Design one half of a welding clamp's head; it meets the other half on a flat seam. Measure x from the seam, y from the head face and z from the front. A 32 x 12 mm needle bearing sits at y 54, z 25. Its 25 mm shaft passes out through the side, sealed by an O-ring, and the shaft's crank swings inside, 38.5 mm in radius and out to x 8.4. A 22 mm roller runs along z 61, from y 25 to 106 and out to x 18.6, between two hardened tracks. Also seated are a 12 x 8 mm crank stop at y 26, z 10.5, a flanged 12 mm release bush at z 61, and a switch cartridge from the rear. A 50 x 95 mm cylinder cover with a 28 mm pilot meets it at y 179, held by M6 rods at x 19, z 61 ± 42.5. Brackets bolt on at z 13, z 107 and x 31.5. The bearing pushes forwards with 14.3 kN, the roller's track rearwards with as much. We need 2,000 a year.

Nearly every side here carries a seat, so I mill the shell from 6061-T6 plate. All inner pockets open at the seam, where straight cutters reach them.

The bearing presses into a 31.96 mm seat; 14.3 kN over 32 x 12 mm is 37 MPa, well under the alloy's 276 MPa yield. Behind it lies a groove for the shaft's O-ring. The roller channel is 18.7 mm deep, so a head 23 mm deep keeps a 4.3 mm wall beside it. Each track gets its own slot, so the roller's tread never runs on aluminium.

Only the side pad reaches out to x 31.5. A cross 8.5 mm deep is milled from its middle, leaving metal round the four bracket holes. Bays in the waist, clear of the tracks, thin the wall to 2.5 mm to save mass. Four counterbored holes take the screws that close the seam, and two reamed holes locate it.

CAD program (CadQuery, mm):

```python
"""Left shell."""

import math
import cadquery as cq

M3 = (3, 0.5, 2.5)
M6 = (6, 1, 5)
M8 = (8, 1.25, 6.8)
M10 = (10, 1.5, 8.5)
LEAD_IN = 0.4  # chamfer at the mouths of holes
REAM_STOCK, REAM_ROOM = 0.2, 0.6  # a reamed hole is drilled smaller and deeper
DOWEL_GRIP = 0.02
BUSH_GRIP = 0.04
SHAFT_Y, SHAFT_Z, ROD_Z = 54, 25, 61
CRANK = 28
LINK = ROD_Z - SHAFT_Z
OVER_CENTRE = 2
EYE_R = 10.5
FORK_W = 16.8
CRANK_PIN_Z = ROD_Z - LINK * math.cos(math.radians(OVER_CENTRE))
CRANK_LEAN = math.degrees(math.asin((CRANK_PIN_Z - SHAFT_Z) / CRANK))
CRANK_PIN_Y = SHAFT_Y - CRANK * math.cos(math.radians(CRANK_LEAN))
BEARING_D = 32
BEARING_W = 12
BEARING_SINK = 0.1
GLAND_D = 26.6
GLAND_W = 1.3
EXIT_D = 25.3
HALF_W, HEAD_H, FRONT_R, REAR_R, EDGE = 23, 92, 14, 23, 0.7
REAR_Z, SHOULDER_Y, SHOULDER_RUN = 107, 62, 8
FRONT_Z, CHIN_Y, CHIN_RUN = 13, 67, 7
PAD_X, PAD_Y, WAIST_HALF = 31.5, 84, 39
WAIST_Y, PAD_END, FLANGE_Y, SHELL_L = 129, 153, 165, 179
SEAT_Z = ROD_Z + WAIST_HALF
RELIEF_L, RELIEF_H, RELIEF_NECK, RELIEF_DEPTH, RELIEF_R = 64, 73, (24, 34), 8.5, 5.5
MOUNT_X, MOUNT_Y, MOUNT_PITCH, MOUNT_THREAD, MOUNT_DRILL = 15, 99, 32, 12, 16
MOUNT_DOWEL_D, SIDE_DOWEL_D, MOUNT_DOWEL_DEPTH = 8, 10, 10
SIDE_Y, SIDE_PITCH_Y, SIDE_PITCH_Z = (PAD_Y + PAD_END) / 2, 40, 50
SIDE_THREADS = [(SIDE_Y + k * SIDE_PITCH_Y / 2, ROD_Z + k * SIDE_PITCH_Z / 2) for k in (-1, 1)]
SIDE_DOWELS = [(SIDE_Y + k * SIDE_PITCH_Y / 2, ROD_Z - k * SIDE_PITCH_Z / 2) for k in (-1, 1)]
ROLLER_D, ROLLER_PLAY, ROLLER_GAP = 22, 0.1, 0.15
ROLLER_W = 10
STRIP_Y = 10
RETURN_Y = 15.5
STRIP_END = 122
STRIP_T = 4.8
SLOT_PLAY = 0.06
STRIP_Z, RETURN_Z = ROD_Z + ROLLER_D / 2, ROD_Z - ROLLER_D / 2 - ROLLER_PLAY - STRIP_T
ROLLER_X = FORK_W / 2 + ROLLER_GAP
STOP_W, STOP_L, STOP_H, STOP_R, STOP_RANGE, STOP_PRELOAD, STOP_END_PLAY = 30, 12, 8, 2.5, 0.2, 0.01, 0.15
STOP_Z = CRANK_PIN_Z - EYE_R + STOP_PRELOAD - STOP_H / 2
PILOT_D = 28
PILOT_L = 5
GUIDE_FLANGE_T = 3
COLLAR_D, COLLAR_T, COLLAR_GAP = 22, 2.5, 0.5
PILOT_SEAT = PILOT_L + GUIDE_FLANGE_T + COLLAR_GAP
CAVITY_X, CAVITY_Y, CAVITY_Z, CRANK_ROOM_R, HUB_ROOM_R, POCKET_R = 9, 13.2, 27, 12.5, 20, 5.5
CHANNEL_X, CHANNEL_END, CAVITY_TOP = ROLLER_X + ROLLER_W + ROLLER_GAP, 117.5, STRIP_Z + STRIP_T
TONGUE_AT = (18, 51.8)  # the corner of the channel that holds the return strip's front end down
LOFT_Y, LOFT_Z, KEEL_X, KEEL_Y, KEEL_Z = 66, 90, 7.5, (66, 124), 17
BAY_Y, BAY_Z = 126, (25, 96)  # the room in the waist
HOLLOW_X, HOLLOWS = 17.5, [(BAY_Y, FLANGE_Y, BAY_Z[0], 77), (CHANNEL_END - 12, FLANGE_Y, 53, 69)]
BAY_X, BAYS = 20.5, [(BAY_Y, SHELL_L - PILOT_SEAT - COLLAR_T, 45, 77), (PAD_END - 1, FLANGE_Y, *BAY_Z)]
NICHE_R, NICHES = 3.5, [(LOFT_Y + 2, 130, 80, 88), (107, BAY_Y + 12, 33, 42), (CAVITY_Y + 5, 32, 19, 40)]
SHELL_SCREWS = [(10.5, 10.5), (41, 84), *(((FLANGE_Y + SHELL_L) / 2, ROD_Z + k * 23) for k in (-1, 1))]
SCREW_SEAT_X = 16.5
SCREW_CLEAR = 6.6
SCREW_HEAD_ROOM = 10.5
DOWELS = [(26, 84), ((FLANGE_Y + SHELL_L) / 2, 28)]
DOWEL_D = 6
DOWEL_DEPTH = 8.5
BUSH_D = 12
BUSH_FLANGE_D = 17
BUSH_FLANGE_Y = 4
BUSH_FLANGE_W = 4.4
BUSH_NOSE_D = 14
COVER_W, COVER_H, COVER_R, TIE_X, TIE_Z = 50, 95, 4, 19, 42.5
BOX_Y = (WAIST_Y + PAD_END) / 2
TAIL_ENDS = (64, 164.5)
TAIL_HALF = 7.8
TAIL_R = 2
TAIL_PLAY = 0.2
WELL_HALF = 4.1
WELL_WALL = 1.6
LEDGE = 2.1
SETTING = 0.5
GASKET_BED = 1
SKIRT_HALF, SKIRT_ENDS = WELL_HALF + WELL_WALL, (TAIL_ENDS[0] + LEDGE + TAIL_PLAY, TAIL_ENDS[1] - LEDGE - TAIL_PLAY)
SLOT_X, SLOT_Y = SKIRT_HALF + TAIL_PLAY, (SKIRT_ENDS[0] - TAIL_PLAY - SETTING, SKIRT_ENDS[1] + TAIL_PLAY + SETTING)
BOX_SCREW = (-18, -6.5)
SMALL_THREAD = 6.5
SMALL_DRILL = 8.5


def window(u0, u1, v0, v1, depth, radius=0):
    """A block on the seam face, between its edges in the side view."""
    block = cq.Workplane("YZ").center((u0 + u1) / 2, (v0 + v1) / 2).rect(u1 - u0, v1 - v0).extrude(depth)
    return block.edges("|X").fillet(radius) if radius else block


def windows(edges, depth, radius):
    body = window(*edges[0], depth, radius)
    for each in edges[1:]:
        body = body.union(window(*each, depth, radius))
    return body


def bore(at, plane, *steps, mouth=LEAD_IN):
    """A stepped hole (diameter, depth), with a chamfered mouth, that goes down from the named plane."""
    points, top = [(0, 0), (steps[0][0] / 2 + mouth, 0)], mouth
    for d, depth in steps:
        points += [(d / 2, -top), (d / 2, -depth)]
        top = depth
    points = [*dict.fromkeys(points), (0, -top)]
    body = cq.Workplane("XZ").polyline(points).close().revolve(360, (0, 0, 0), (0, 1, 0))
    return body.val().moved(cq.Location(cq.Plane.named(plane, at)))


def tapped(at, plane, thread, length, drilled):
    return bore(at, plane, (thread[0], length), (thread[2], drilled))


def reamed(at, plane, d, depth):
    return bore(at, plane, (d, depth), (d - REAM_STOCK, depth + REAM_ROOM))


def shell_head():
    """The head, up to the cylinder flange, from its side view with corners (y, z, radius)."""
    corners = [(0, 0, FRONT_R), (CHIN_Y, 0, 14), (CHIN_Y + CHIN_RUN, FRONT_Z, 7), (FLANGE_Y, FRONT_Z, 0), (FLANGE_Y, REAR_Z, 0),
               (SHOULDER_Y, REAR_Z, 2), (SHOULDER_Y - SHOULDER_RUN, HEAD_H, 7), (0, HEAD_H, REAR_R)]
    head = cq.Workplane("YZ").polyline([corner[:2] for corner in corners]).close().extrude(HALF_W)
    for y, z, radius in corners:
        if radius:
            head = head.edges(cq.selectors.NearestToPointSelector((HALF_W / 2, y, z))).fillet(radius)
    return head.faces(">X").edges("not >Y").chamfer(EDGE)


def strip_slot(y, z):
    """The slot of a track that begins at y, from z upward."""
    height = STRIP_T + SLOT_PLAY
    return (cq.Workplane("YZ").center((y + STRIP_END) / 2, z + height / 2)
            .slot2D(STRIP_END - y + height, height).extrude(CHANNEL_X))


def shell_pockets():
    """The pockets in the seam face. Tracks, stop and bush lie on the walls that carry them."""
    cavity = (
        windows([(CAVITY_Y, FLANGE_Y, CAVITY_Z, CAVITY_TOP), (LOFT_Y, FLANGE_Y, CAVITY_Z, LOFT_Z), (BAY_Y, FLANGE_Y, *BAY_Z)],
                CAVITY_X, POCKET_R)
        .union(window(CAVITY_Y, SHAFT_Y, SHAFT_Z - CRANK_ROOM_R, ROD_Z, CAVITY_X, CRANK_ROOM_R))
        .union(cq.Workplane("YZ").center(SHAFT_Y, SHAFT_Z).circle(HUB_ROOM_R).extrude(CAVITY_X))
    )
    roller_channel = windows([(CAVITY_Y, SHAFT_Y, TONGUE_AT[1], CAVITY_TOP), (TONGUE_AT[0], CHANNEL_END, RETURN_Z, CAVITY_TOP)],
                             CHANNEL_X, POCKET_R)
    stop_pocket = (
        cq.Workplane("YZ")
        .center(CRANK_PIN_Y, STOP_Z + (STOP_RANGE + SLOT_PLAY) / 2)
        .rect(STOP_L + SLOT_PLAY, STOP_H + STOP_RANGE + SLOT_PLAY)
        .extrude(STOP_W / 2 + STOP_END_PLAY)
        .edges("|X").fillet(STOP_R)
    )
    bush_groove = (
        cq.Workplane("YZ")
        .center(BUSH_FLANGE_Y + BUSH_FLANGE_W / 2, ROD_Z)
        .slot2D(BUSH_FLANGE_D + BUSH_FLANGE_W, BUSH_FLANGE_W, 90)
        .extrude(BUSH_FLANGE_D / 2 + 0.5)
    )
    return [cavity,
            roller_channel,
            windows(HOLLOWS, HOLLOW_X, POCKET_R),
            windows(BAYS, BAY_X, POCKET_R),
            windows(NICHES, HOLLOW_X, NICHE_R),
            window(*KEEL_Y, KEEL_Z, ROD_Z, KEEL_X, POCKET_R),
            window(*SLOT_Y, ROD_Z, REAR_Z + 10, SLOT_X),  # sensor slot
            strip_slot(STRIP_Y, STRIP_Z - SLOT_PLAY),
            strip_slot(RETURN_Y, RETURN_Z),
            stop_pocket,
            bush_groove]


def tail_bed():
    """The bed in the rear face for the tail of the sensor housing, which closes the slot."""
    y0, y1 = TAIL_ENDS[0] - SETTING, TAIL_ENDS[1] + SETTING
    return (
        cq.Workplane("XY", origin=(0, (y0 + y1) / 2, SEAT_Z - GASKET_BED))
        .rect(2 * (TAIL_HALF + TAIL_PLAY), y1 - y0)
        .extrude(REAR_Z - SEAT_Z + GASKET_BED)
        .edges("|Z").fillet(TAIL_R + TAIL_PLAY)
    )


def pad_relief():
    """The cross that is milled out of a side pad, between its four holes."""
    plane = cq.Workplane("YZ", origin=(PAD_X - RELIEF_DEPTH, SIDE_Y, ROD_Z))
    return (
        plane.rect(RELIEF_L, RELIEF_NECK[1]).extrude(RELIEF_DEPTH)
        .union(plane.rect(RELIEF_NECK[0], RELIEF_H).extrude(RELIEF_DEPTH))
        .edges("|X").fillet(RELIEF_R)
    )


def flange():
    """Half of the cylinder flange."""
    return (
        cq.Workplane("XY", origin=(0, FLANGE_Y, ROD_Z - COVER_H / 2))
        .box(COVER_W / 2, SHELL_L - FLANGE_Y, COVER_H, centered=False)
        .edges("|Y and >X").fillet(COVER_R)
    )


part = (
    shell_head()
    .cut(window(WAIST_Y, FLANGE_Y, 0, ROD_Z - WAIST_HALF, HALF_W))
    .cut(window(WAIST_Y, FLANGE_Y, SEAT_Z, REAR_Z + 1, HALF_W))
    .union(window(PAD_Y, PAD_END, ROD_Z - WAIST_HALF, SEAT_Z, PAD_X))
    .union(flange())
    .cut(pad_relief())
)

for pocket in shell_pockets():
    part = part.cut(pocket)
part = part.cut(bore((CAVITY_X, SHAFT_Y, SHAFT_Z), "ZY", (BEARING_D - BUSH_GRIP, BEARING_SINK + BEARING_W),
                     (GLAND_D, BEARING_SINK + BEARING_W + GLAND_W), (EXIT_D, HALF_W)))
part = part.cut(bore((0, 0, ROD_Z), "XZ", (BUSH_D, BUSH_FLANGE_Y + 1), (BUSH_NOSE_D, CAVITY_Y + 1), mouth=0))
part = part.cut(bore((0, SHELL_L, ROD_Z), "ZX", (PILOT_D, PILOT_SEAT), (COLLAR_D, SHELL_L - FLANGE_Y)))
for y, z in DOWELS:
    part = part.cut(reamed((0, y, z), "ZY", DOWEL_D + DOWEL_GRIP, DOWEL_DEPTH))
for y, z in SHELL_SCREWS:
    part = part.cut(bore((COVER_W / 2, y, z), "YZ", (SCREW_HEAD_ROOM, COVER_W / 2 - SCREW_SEAT_X),
                         (SCREW_CLEAR, COVER_W / 2), mouth=0))
part = part.cut(tail_bed())

for z, plane in ((FRONT_Z, "YX"), (REAR_Z, "XY")):
    for k in (-1, 1):
        part = part.cut(tapped((MOUNT_X, MOUNT_Y + k * MOUNT_PITCH / 2, z), plane, M8, MOUNT_THREAD, MOUNT_DRILL))
    part = part.cut(reamed((MOUNT_X, MOUNT_Y, z), plane, MOUNT_DOWEL_D, MOUNT_DOWEL_DEPTH))
for y, z in SIDE_THREADS:
    part = part.cut(tapped((PAD_X, y, z), "YZ", M10, MOUNT_THREAD, MOUNT_DRILL))
for y, z in SIDE_DOWELS:
    part = part.cut(reamed((PAD_X, y, z), "YZ", SIDE_DOWEL_D, MOUNT_DOWEL_DEPTH))
for k in (-1, 1):
    part = part.cut(bore((TIE_X, SHELL_L, ROD_Z + k * TIE_Z), "ZX", (M6[0], SHELL_L - FLANGE_Y)))
part = part.cut(tapped((abs(BOX_SCREW[0]), BOX_Y + BOX_SCREW[1], SEAT_Z), "XY", M3, SMALL_THREAD, SMALL_DRILL))

result = part.mirror("YZ")
```
